Three equal 27 mm poles, riveted side by side, make a main circuit breaker for meter cabinets. This part is the half-housing in which one person builds up a pole before the other half is located on it. Points are (y back from the front face, z up from the lowest edge), in mm.

- 13.5 from seam to outside; the same for all phases; 180,000 a year.
- Nose for a 46 mm cover window, centred at z 58.5.
- Busbars 12 high at z 21, 61 and 101, front faces at y 48.5; 50 N push-on force a pole.
- 3 mm pins at (-20, 67.3) and (0, 56).
- Copper feed bar, 1.5 thick, held without play at y 42.25.
- Eight rivets in 2.5 mm sleeves; those at (9, 99.5), (38.3, 60.5) and (39.5, 7.5) pass live metal.
- 230/400 V, flame-retardant, -25 to 55 °C.

The half-housing has to position a whole mechanism, insulate it and look the same in every pole. At 180,000 a year that means injection moulding, here in flame-retardant PA6-GF30, whose glass keeps the pin bores and bar seats in place.

- The mould parts at the seam. The window and the round well in the label panel lie across that draw, so they need a slide that pulls out to the front. Over a 13.5 mm draw, 0.6° of draft takes 13.5 x tan 0.6° = 0.14 mm off each face, so the outside stays nearly square.
- The nose is 45 mm high, which leaves 0.5 mm above and below in the 46 mm window.
- The rim is 2 mm thick, the side wall 13.5 - 11.7 = 1.8 mm. Ribs are 1.4 mm at the root, 1.4 / 1.8 = 0.78 of the side wall they stand on. That is over the usual limit of 0.7, so sink marks may show on the outside. Before the mould is cut, the ribs should go down to 1.2 mm at the root, or 0.67, with the faces that bear on other pieces left where they are.
- Forks with a 1.42 mm gap grip the 1.5 mm feed bar, so it goes in with a press and has no play.
- Beside live metal, three rivets run in moulded tubes 23.4 mm long. These cross the seam to the far wall, so the seam doesn't open onto a rivet there.
- Two pins reach 2.5 mm past the seam and locate the other half.

The part in CadQuery (millimetres):

```python
"""Case."""

from math import cos, radians, sin, tan
import cadquery as cq

POLE, WALL, DRAFT, PLAY = 27, 2, 0.6, 0.1
SLOPE = tan(radians(DRAFT))
HALF, INNER = POLE / 2, 11.7
EDGE = INNER - PLAY
FRONT, BACK, SEAT, STEP, LUG = -28.3, 48, 48.5, 51, 61.2
BOTTOM = 2
TOP = 130.7
ROOF = 127.3
LEDGE = 117
NOSE = (36, 81)  # DIN 43880: 45 high, for a cover window of 46
SHOULDER, GABLE, EAVE = 13, 28.5, 47.3
BAR_PITCH = 40
BARS = [101 - n * BAR_PITCH for n in range(3)]  # L1, L2, L3
LUGS = [(bar - 25, bar - 14.5) for bar in BARS[:2]]
PANEL = (41.8, 59)
DOWELS, DOWEL_R = [(53.5, sum(LUGS[1]) / 2), (31, 102.3)], 1.15
WINDOW, WINDOW_SIZE, WELL = (3.6, 54), (8.8, 3.2), (4.6, 47)
PLUG_Z, PLUG_H, PLUG_L, PINHOLE_Z, SCREW_HOLE = 87.3, 9.2, 11.3, 100.7, 8.6
JOG, JOG_X, PLUG_FLANGE = (-15.5, 34), 2.8, (PLUG_Z - 7, PLUG_Z + 10)  # laps of the seam beside live metal
PLUG_BED = 1.7
LAP_X, LAP_Z = 6, 113.6  # lap of the wall between the spring terminal and the top jaw
BARRIER, BARRIER_Y = (24.6, 1, 23), 45.3
SLEEVE_D = 2.5
RIVET_SINK = 0.9
BOSS = 2.5
LEVER = (4, 120)
WALL_RIVETS, SLEEVED_RIVETS = [(42.1, 116), (-24.8, 78.2), (-24.8, 39.3), (3, 21)], [(9, 99.5), (38.3, 60.5), (39.5, 7.5)]
RIVETS = [LEVER, *WALL_RIVETS, *SLEEVED_RIVETS]
TOGGLE = (-20, 67.3)
DRUM = 8.8
TOGGLE_W = 12.4
THROW = 64
RIM = (130, 294)
HUMP = 10.5
GROOVE = -26
RAIL = 7.3
NOTCH_X = 9.5
SHAFT, PIN_D, PIN_L = (0, 56), 3, 22
MAIN_X = -4
ARM_T = 2
OPENER_Y = -17
COIL_Y = 12.3
COIL_WIRE = 2.5
COIL_R = 6.1
YOKE_T, YOKE_FLOOR, YOKE_ROOF, YOKE_Y = 2, 72.2, 93.7, (3.6, 19.2)
YOKE = [*[(y, YOKE_FLOOR - YOKE_T / 2) for y in YOKE_Y[::-1]], *[(y, YOKE_ROOF + YOKE_T / 2) for y in YOKE_Y]]
TUBE_L = 24
STRIP = 1.5
RUNNER_T = 0.8
JAW_W = 10.5
TONGUE_Y, RUN_Z, RISER_Y, RISER_X, STRIP_W = 24.8, 16.65, 42.25, 2.3, 11
FOOT_Z = 22.75
JAW_X = RISER_X - JAW_W / 2
LOAD_Y = COIL_Y + COIL_R + (COIL_WIRE + STRIP) / 2
TIP_Y = 26.3
TIP_Z = 60
MAIN_TIP = (6, 4, 1.7)
FIXED = [(TIP_Y + MAIN_TIP[1] / 2, TIP_Z + STRIP / 2), (LOAD_Y, TIP_Z + STRIP / 2), (LOAD_Y, 75)]
CHUTE_Y = (21.6, RISER_Y - (STRIP + RUNNER_T) / 2)
CHUTE_Z = (73, 98)
RUNNER_TOP = 89
POSTS = [(24, 42.7), (37, 53.5)]
BRACKET_W, BRACKET_Y = 7, RISER_Y - STRIP / 2
BRACKET_X = (BRACKET_W / 2 - EDGE, EDGE - BRACKET_W / 2)
ADJUSTER_Y = -8
KEY_Y = BRACKET_Y + ADJUSTER_Y
SCREW_Z = 9.3
MOUTH, SHUTTER, SHUTTER_Z = (TONGUE_Y + STRIP / 2, 34.9), (13.4, 14.6, 0.9), 3.3
LEVER_W = 14.5
RECESS = (10.8, 114.3)
CAM_STOP = 124.4
TRUNNION = 5
CLAMP_Z = (107.1, 123)
DECK = 106.3
ABUTMENT, CLAMP_SPRING_Z = 39.6, 113
ENTRY, CAP_T, KEY_W = (-3.3, 26.5), 1.5, 8
THROAT = (ENTRY[0], 24.85)
THROAT_R = 4.1
BODY = [(0, BOTTOM), (34.5, BOTTOM), (35.5, 0), (LUG, 0), (LUG, 6.5), (STEP, 6.5), (STEP, BARS[2] - 6.5), (BACK, BARS[2] - 6.5),
        *[p for low, high in LUGS[::-1] for p in ((BACK, low), (LUG, low), (LUG, high), (BACK, high))],
        (BACK, BARS[0] + 6.5), (STEP, BARS[0] + 6.5), (STEP, LEDGE), (EAVE, LEDGE), (GABLE, ROOF), (SHOULDER, ROOF),
        (SHOULDER, TOP), (0, TOP), (0, NOSE[1]), (FRONT, NOSE[1]), (FRONT, 76.5), (GROOVE, 75.9), (GROOVE, 58.7),
        (FRONT, 57.6), (FRONT, NOSE[0]), (0, NOSE[0])]
ROUNDS = {(0, TOP): 5, (STEP, LEDGE): 1.8, (FRONT, NOSE[1]): 0.7, **{p: 0.7 for p in BODY if p[0] == LUG}}
RIBS = [((1.5, 15.1), (23.8, 15.1), INNER), ((7.2, 3), (7.2, 15.1), 9.6),  # box terminal, and the stop of its screw
        ((7.2, 6), (34.5, 6), 2.35), ((7.2, 13.8), (35, 13.8), 2.35),  # guides that take the cage's torque
        ((39.5, 4.35), (39.5, 5.6), INNER + 5),  # holds the shutter down
        ((39.5, 104.8), (41.4, 104.8), INNER),  # feed bar
        ((17.7, 68.4), (22.7, 68.4), 2), ((23.6, 57.7), (23.6, 63), 2),  # fixed contact
        ((TOGGLE[0], TOGGLE[1] - 4.3), (TOGGLE[0], TOGGLE[1] + 4.3), 5.2),  # toggle spring
        ((7, 68.5), (7, 73.7), 1.8), ((7, 92.2), (7, 98.2), 1.8), ((1.3, 76), (6.1, 76), 2),  # yoke
        ((11.4, YOKE_FLOOR + TUBE_L - 0.05), (11.4, 101), 10),  # plunger stop
        ((19.7, 86), (21.1, 86), 2), ((24, CHUTE_Z[0] - 0.8), (39.5, CHUTE_Z[0] - 0.8), 2), ((22, CHUTE_Z[1] + 0.8), (40, CHUTE_Z[1] + 0.8), 2),  # arc chute
        ((21.95, RUNNER_TOP + 0.2), (21.95, DECK), INNER), ((40.1, CHUTE_Z[1] + PLAY), (40.1, DECK), INNER + LAP_X),  # gas room over the chute
        *[((41.1, z), (46.5, z), INNER) for z in (73.5, 87.5)],  # walls between the duct and the jaws
        ((50, 77.5), (50, 81.8), INNER), ((55, 80.7), (55, 85), INNER),  # baffles before the vent
        ((1.5, DECK), (LOAD_Y - 0.85, DECK), INNER), ((LOAD_Y + 0.85, DECK), (40, DECK), INNER),  # spring terminal
        ((ABUTMENT + 0.65, DECK - 0.5), (ABUTMENT + 0.65, 119.4), INNER), ((40.8, 117), (40.8, 119), INNER), ((18, 102), (22, 102), 5),
        ((ABUTMENT + 0.65, DECK - 0.5), (ABUTMENT + 0.65, LAP_Z), INNER + LAP_X),
        ((17.5, CLAMP_Z[1] + PLAY), (17.5, 126), INNER), ((12, CAM_STOP + 0.65), (17.5, CAM_STOP + 0.65), INNER),
        ((31, CLAMP_SPRING_Z), (40, CLAMP_SPRING_Z), 2.3),
        ((OPENER_Y - 3.1, 37.5), (OPENER_Y - 3.1, 40), 9.7), ((OPENER_Y + 3.3, 37.5), (OPENER_Y + 3.3, 39.5), 9.7),  # opening spring
        ((OPENER_Y, 37.5), (OPENER_Y, 42), 5.3),
        ((-17, 54.65), (-13, 54.65), 9.5), ((-15, 54.65), (-15, 61), 9.3)]  # carrier stop, braced
FORKS = [((37.5, RUN_Z), 90), ((29, FOOT_Z), 90), ((37.5, FOOT_Z), 90), *[((RISER_Y, z), 0) for z in (21, 29, 48, 101)]]
FORK_H, FORK_GAP = 3, STRIP - 0.08


def turned(point, angle, about=(0, 0)):
    """A point of a piece that is turned by angle and has its pivot at about."""
    c, s = cos(radians(angle)), sin(radians(angle))
    return about[0] + point[0] * c - point[1] * s, about[1] + point[0] * s + point[1] * c


def side(x=0):
    return cq.Workplane("YZ", origin=(x, 0, 0))


def front(y):
    return cq.Workplane("XZ", origin=(0, y, 0))


def span(u0, v0, u1, v1, x, depth, taper=DRAFT):
    """A block on a rectangle between two corners."""
    return side(x).moveTo((u0 + u1) / 2, (v0 + v1) / 2).rect(abs(u1 - u0), abs(v1 - v0)).extrude(depth, taper=taper)


def discs(places, radius, x, depth, taper=DRAFT):
    return side(x).pushPoints(places).circle(radius).extrude(depth, taper=taper)


def band(start, end, thickness, x, depth, taper=0):
    """A straight strip along an upright or level centre line."""
    (y0, z0), (y1, z1) = start, end
    return (side(x).moveTo((y0 + y1) / 2, (z0 + z1) / 2)
            .rect(abs(y1 - y0) or thickness, abs(z1 - z0) or thickness).extrude(depth, taper=taper))


def block(depth, inset, rounds):
    """The outline of the body, moved inward by inset, as a block that narrows by the mould's draft."""
    wires = []
    for x, shift in ((0, inset), (-depth, inset + depth * SLOPE)):
        corners = {}
        for a, b, c in zip(BODY[-1:] + BODY[:-1], BODY, BODY[1:] + BODY[:1]):
            u = (cq.Vector(0, *b) - cq.Vector(0, *a)).normalized()
            v = (cq.Vector(0, *c) - cq.Vector(0, *b)).normalized()
            corners[b] = cq.Vector(x, *b) + cq.Vector(1, 0, 0).cross(u + v) * (shift / (1 + u.dot(v)))
        face = cq.Face.makeFromWires(cq.Wire.makePolygon(list(corners.values()), close=True))
        for corner, radius in rounds.items():
            vertex = min(face.Vertices(), key=lambda p: (p.Center() - corners[corner]).Length)
            face = face.fillet2D(radius - shift, [vertex])
        wires.append(face.outerWire())
    return cq.Workplane(obj=cq.Solid.makeLoft(wires, True))


def fork():
    return (side().rect(4.8, 1.6).extrude(FORK_H, taper=DRAFT)
            .cut(side().rect(FORK_GAP, 2).extrude(FORK_H))
            .edges(cq.selectors.BoxSelector((FORK_H - 0.1, -1, -0.1), (FORK_H + 0.1, 1, 0.1))).chamfer(0.5))


def ribs():
    """Ribs, slotted for the metal pieces, and bosses."""
    inside = discs(WALL_RIVETS, BOSS, -INNER, INNER)
    for place, radius, x in ((LEVER, 3.7, LEVER_W / 2 + 0.2), (TOGGLE, 2.7, TOGGLE_W / 2 + 0.2),
                             (SHAFT, 2.7, -MAIN_X + ARM_T / 2 + 0.2)):
        inside = inside.union(discs([place], radius, -INNER, INNER - x))
    for start, end, height in RIBS:
        inside = inside.union(band(start, end, 0.7 * WALL, -INNER, height, DRAFT))

    gap = STRIP + 2 * PLAY
    inside = inside.cut(band((LOAD_Y, 100), (LOAD_Y, 104), gap, 0, -(STRIP_W / 2 - ENTRY[0] + PLAY)))
    inside = inside.cut(band((RISER_Y, RUN_Z), (RISER_Y, BARS[0] + 5), gap, 0, -INNER))
    inside = inside.cut(band((CHUTE_Y[1], 71.5), (CHUTE_Y[1], CHUTE_Z[1]), RUNNER_T + 2 * PLAY, 0, -INNER))
    for start, end in zip(YOKE, YOKE[1:]):
        inside = inside.cut(band(start, end, YOKE_T + 2 * PLAY, 0, -INNER))
    (tip, _), (y, z), (_, top) = FIXED
    bend = span(y - gap / 2, z - gap / 2, tip, top, 0, -INNER, 0).edges("<Y and <Z").fillet(2 * gap)
    bend = bend.cut(span(y + gap / 2, z + gap / 2, tip + 5, top + 5, 0, -INNER, 0).edges("<Y and <Z").fillet(gap))
    inside = inside.cut(bend)

    prongs = fork()
    for at, angle in FORKS:
        inside = inside.union(prongs.rotate((0, 0, 0), (1, 0, 0), angle).translate((-INNER, *at)))
    return inside


def shell():
    """The bare tray of the case."""
    half = block(HALF, 0, ROUNDS)
    rail = discs([TOGGLE], HUMP, 0, -HALF).intersect(
        span(-40, TOGGLE[1] - RAIL, GROOVE - 1.1, TOGGLE[1] + RAIL, 0, -HALF))  # rail of the locking slide
    half = half.union(rail).union(span(GROOVE - 1.6, TOGGLE[1] - RAIL + 0.7, GROOVE + 1, TOGGLE[1] + RAIL - 0.7, 0, -HALF))
    half = half.union(span(BACK - 1, BARS[0] - 5, SEAT, BARS[0] + 7, 0, -HALF))  # seats on the outer busbars
    half = half.union(span(BACK - 1, BARS[2] - 7, SEAT, BARS[2] + 5, 0, -HALF))
    half = half.cut(block(INNER, WALL, {(0, TOP): 5}))
    half = half.cut(span(-28, TOGGLE[1] - 4.2, -23, TOGGLE[1] + 4.2, 0, -(NOTCH_X - 1.2)))
    half = half.cut(side(-HALF).moveTo(GROOVE - 5, TOGGLE[1]).slot2D(10, 4.4)
                    .extrude(HALF - NOTCH_X, taper=DRAFT))  # notch for the slide's stop
    half = half.cut(cq.Workplane(obj=cq.Solid.makeTorus(
        7.6, 3.3, cq.Vector(-HALF - 0.6, TOGGLE[0] - 17, TOGGLE[1]), cq.Vector(1, 0, 0))))  # dished end of the rail, where a padlock's shackle lies
    return half.cut(discs(RIVETS, 2.2, -HALF, RIVET_SINK, 0))  # sunk rivet heads


def bores():
    holes = discs([TOGGLE, SHAFT], (PIN_D + PLAY) / 2, 0, -(PIN_L / 2 + 0.3), 0)
    for places, length in ([LEVER, *WALL_RIVETS], HALF), (SLEEVED_RIVETS, HALF + INNER):
        holes = holes.union(discs(places, SLEEVE_D / 2 + PLAY + length * SLOPE, -HALF, length))
    return holes


def plug():
    """The opening for the blanking piece."""
    high = (PLUG_H + 0.3) / 2
    low = high - PLUG_L * SLOPE
    return (front(-1).polyline([(0, PLUG_Z - high), (0, PLUG_Z + high), (-PLUG_L, PLUG_Z + low), (-PLUG_L, PLUG_Z - low)])
            .close().extrude(-WALL - 1.15).edges("|Y").edges("<X").fillet(PLUG_H / 2 - 0.1))


def notches():
    """The openings that are open to the seam."""
    depth = TOGGLE_W / 2 + 0.2
    holes = discs([TOGGLE], DRUM + 0.35, 0, -depth).intersect(span(-32, 0, -23, TOP, 0, -depth))  # toggle window
    holes = holes.union(span(-32, TOGGLE[1] - RAIL - PLAY, -23, TOGGLE[1] + RAIL + PLAY, 0, -depth))
    for depth, *openings in (
            (LEVER_W / 2 + 0.2, (-1, RECESS[1], RECESS[0], TOP + 1)),  # T-lever
            (STRIP_W / 2 + PLAY, (MOUTH[0], 1, MOUTH[1], 4.5)),  # wire entries
            (THROAT_R + PLAY - THROAT[0], (THROAT[1] - THROAT_R - 0.4, 123.5, THROAT[1] + THROAT_R + PLAY, 128)),
            (SHUTTER[0] / 2 + 0.2, (MOUTH[0] - 2.5, SHUTTER_Z - PLAY, MOUTH[1] + 2, 4.3)),  # bed of the shutter
            (BRACKET_X[1] + 1.2, (KEY_Y - 1.2, 1, MOUTH[1], 4.5)),  # slots for the calibration key
            (INNER, (PLUG_BED - 0.2, PLUG_FLANGE[0] - 0.25, WALL + 0.4, PLUG_FLANGE[1] + 0.25)),  # blanking piece
            (KEY_W / 2 + PLAY, (RECESS[0] - 1, ROOF, SHOULDER + 1, ROOF + CAP_T + 0.2)),  # keys of the cap
            (0.3, (44.7, 113, 46.5, 120)),
            (10, (LUG - 3, LUGS[0][0] + 4, LUG + 1, LUGS[0][0] + 6.5)),  # vent, behind the busbars
            (INNER + 0.7, *[(BARRIER_Y - 0.7, bar - BARRIER[2] / 2 - 0.2, BARRIER_Y + 0.75, bar + BARRIER[2] / 2 + 0.2) for bar in BARS]),  # barriers
            (JAW_W / 2 - JAW_X + 0.2, *[(45, bar + k * 6.1, STEP + 1, bar + k * 10) for bar in BARS for k in (-1, 1)])):  # jaws
        for corners in openings:
            holes = holes.union(span(*corners, 0, -depth))
    holes = holes.union(front(-1).moveTo(0, SCREW_Z).circle(SCREW_HOLE / 2)
                        .moveTo(0, PINHOLE_Z).slot2D(6.6, 3.2).extrude(-WALL - 1.15))
    return holes.union(plug())


def trunnion():
    """The T-lever's pivot, hollow for the rivet."""
    return discs([LEVER], TRUNNION / 2, -(LEVER_W / 2 + 0.2), LEVER_W / 2 + 0.2)


case = shell()
case = case.union(discs(DOWELS, DOWEL_R, -INNER, INNER + 2.5))  # pins that locate the cover
case = case.union(discs(SLEEVED_RIVETS, BOSS, -INNER, 2 * INNER))  # sleeves that insulate the rivets beside live metal

# label panel, reaching over the cover
panel_top = 57.6 + WALL * (58.7 - 57.6) / (GROOVE - FRONT)
case = case.union(side().polyline([(FRONT, PANEL[0]), (FRONT + WALL, PANEL[0]), (FRONT + WALL, panel_top), (FRONT, 57.6)])
                  .close().extrude(HALF - 1.2, taper=DRAFT))
case = case.union(span(FRONT + 1.5, WELL[1] - 4.2, FRONT + 3.2, WELL[1] + 4.2, -INNER, INNER + 9))
case = case.cut(span(FRONT - 1, NOSE[0] - 1, FRONT + 1.1, PANEL[0], 0, -5.8))  # bed of the cover's tongue

# toggle stops
ring = discs([TOGGLE], 8 + 0.9, -INNER, 9.7).cut(discs([TOGGLE], 8 - 0.9, -INNER, 9.7, -DRAFT))
for start in (RIM[1], RIM[0] - THROW - 42):
    wedge = (side(-INNER).polyline([TOGGLE, turned((20, 0), start, TOGGLE), turned((20, 0), start + 42, TOGGLE)])
             .close().extrude(9.7, taper=DRAFT))
    case = case.union(ring.intersect(wedge))
case = case.union(discs([turned((6.6, 0), RIM[1] - 294 + RIM[0] + 14.2 if False else RIM[1] + 14.2, TOGGLE)], 1, -INNER, 9.7))  # nib for the toggle spring

# step in the seam under the bimetals
case = case.union(span(JOG[0] + PLAY, NOSE[0], WALL, NOSE[0] + WALL, 0, JOG_X))
case = case.union(span(0, JOG[1] + PLAY, WALL, NOSE[0] + WALL, 0, JOG_X))

# sockets of the partition
case = case.union(side(-INNER).pushPoints(POSTS).circle(2.4).pushPoints(POSTS).circle(1.2).extrude(2.8))

case = case.cut(front(FRONT).moveTo(*WINDOW).rect(*WINDOW_SIZE).extrude(-WALL - 0.2))

# round well with a flatted stud
stud = front(FRONT).moveTo(*WELL).rect(2.4, 3.6).extrude(-WALL).edges("|Y").fillet(0.9)
case = case.cut(front(FRONT).moveTo(*WELL).circle(3.3).extrude(-WALL).cut(stud))

case = case.union(ribs()).cut(notches()).union(trunnion()).cut(bores())

result = case
```
